Soil sticks to the mesh roller behind a tiller, and a bar along its back has to take it off. Measure from the roller's axis and the machine's middle.

The mesh has a 177 mm radius and reaches 793 either side. Your bar should run 2 to 8 mm away from it over the whole length, without touching.

Two 10 mm levers hold the bar, at 814 to 824 either side. You may choose how their ends are shaped to suit it, and they will be welded on. Springs pull the bar towards the roller until its ends meet two stop screws, 844 either side of the middle. A trapped stone pushes the bar away; at its edge the springs resist with only about 40 N.

Wet, abrasive soil runs over it constantly. Plan for 300 a year.

Stiffness decides this part, not strength: the span between the levers is 1,628 mm and the gap only a few millimetres. A flat 40 × 4 bar at this slant would sag some 20 mm under its own weight, which opens the gap far too wide in the middle. An angle of 40 × 40 × 4 sags about 0.2 mm, so I use that, in mild steel S235.

One leg points at the roller and scrapes with its edge. The other stiffens it. The inside corner gives each lever two faces to sit against, which places it without a jig pin and leaves room for weld on both sides.

The bar is 1,706 mm long. That covers the mesh with 60 mm to spare at each end, and carries on past the levers to 853, so the stop screws at 844 meet its ends. It is a stock section, sawn to length without holes, and powder coated after welding.

CAD program (OpenSCAD, mm):

```openscad
/*
Scraper.

The origin is the angle's outside corner at the bar's left end, seen in the direction of travel, and z runs to the right.
The machine's middle is at z = 853, and the roller's axis at x = 172, y = 126.
The leg along x scrapes; in place it slopes down towards the roller at about 30 degrees.
*/

$fn = 96;

scraper_half = 853;
scraper_bar = [40, 4];

module angle_section(size, wall) {
    polygon([[0, 0], [size, 0], [size, wall], [wall, wall], [wall, size], [0, size]]);
}

linear_extrude(height = 2 * scraper_half)
    angle_section(scraper_bar[0], scraper_bar[1]);
```
